The power board of a small aircraft has its main switch in a closed bay. Its heat must reach an aluminium beam above, whose ends are in the open air. Datum: the middle of the beam's underside; x across, y aft, z up.

- The board's flat back lies at z -17.8. Its hot patch, 14 x 11 mm, is centred at x -6.5, y 10.4. It is live and must not touch metal: 1.5 mm is reserved for a soft pad of 6 W/mK.
- The beam has M2 threads at (-10.5, 0) and (-2.5, 0), reached from below.
- A plastic rib hangs between them, from y 8.7 to 10.9, down to z -8. The beam is reached through an opening from x -15 to 13 and y -6 to 8.7.
- Expect about 10 W at full thrust.
- 150 a year.

A straight block cannot join patch and beam, because the rib hangs between them. The bridge is therefore Z-shaped: its foot passes under the rib with 2.3 mm to spare, its neck rises in front of it with 0.5 mm, and its head lies under the beam.

I mill it from 6061, which conducts well. The profile is cut in one set-up on a 15 mm thick piece. The foot is 11.8 mm long and covers the pad; the neck is 3.7 mm thick but only 3.3 mm high between foot and head. Foot, neck and head together come to about 1 K/W. The pad alone has 1.5 mm / (6 W/mK x 154 mm²) = 1.6 K/W, so a thicker neck would gain little.

Two clearance holes go through the 7 mm head. The inner corners have a 2.6 mm radius for a stout cutter, and the upper one ends just where the screw heads begin.

The model, in CadQuery:

```python
"""Heat bridge, in the aircraft's frame: the brief's datum, the middle of the beam's underside, lies at (0, -87.5, 60); the axes point the same ways."""

import math
import cadquery as cq

WHEELBASE = 340
ARM, SWEEP = 165, 30  # hinge to motor; angle of an open arm from x
FRONT_Z = 70
HINGE_Y = WHEELBASE / 2 - ARM * math.sin(math.radians(SWEEP))
CLEAR = {1.6: 1.8, 2: 2.3, 2.5: 2.8, 3: 3.4}
BEAM_H = 20
POWER_AT = (-73, 42.2)
BRIDGE_X, BRIDGE_FOOT, BRIDGE_HEAD, BRIDGE_FOOT_H, BRIDGE_HEAD_H = (-14, 1), (-83, -71.2), (-90.7, -79.3), 6, 7  # foot and head: ends in y, heights
BRIDGE_SCREWS, GAP_PAD = [(-10.5, 0), (-2.5, 0)], (2, 1.5)  # on the beam; the pad free and squeezed

BRIDGE_Z = (POWER_AT[1] + GAP_PAD[1], FRONT_Z - BEAM_H / 2)


def heat_bridge():
    """The heat bridge from the side: its foot lies under the chassis's cross rib, its head under the beam."""
    (toe, heel), (nose, neck), (low, high) = BRIDGE_FOOT, BRIDGE_HEAD, BRIDGE_Z
    step, chin = low + BRIDGE_FOOT_H, high - BRIDGE_HEAD_H
    middle = sum(BRIDGE_X) / 2
    return (
        cq.Workplane("YZ", origin=(BRIDGE_X[0], 0, 0))
        .polyline([(toe, low), (heel, low), (heel, step), (neck, step), (neck, high), (nose, high), (nose, chin), (toe, chin)])
        .close()
        .extrude(BRIDGE_X[1] - BRIDGE_X[0])
        .edges("|X").edges(cq.selectors.NearestToPointSelector((middle, neck, step))).fillet(2.6)
        .edges("|X").edges(cq.selectors.NearestToPointSelector((middle, toe, chin))).fillet(2.6)
    )


screw_holes = (
    cq.Workplane("XY", origin=(0, -HINGE_Y, BRIDGE_Z[1]))
    .pushPoints(BRIDGE_SCREWS)
    .circle(CLEAR[2] / 2)
    .extrude(-BRIDGE_HEAD_H)
)

result = heat_bridge().cut(screw_holes)
```
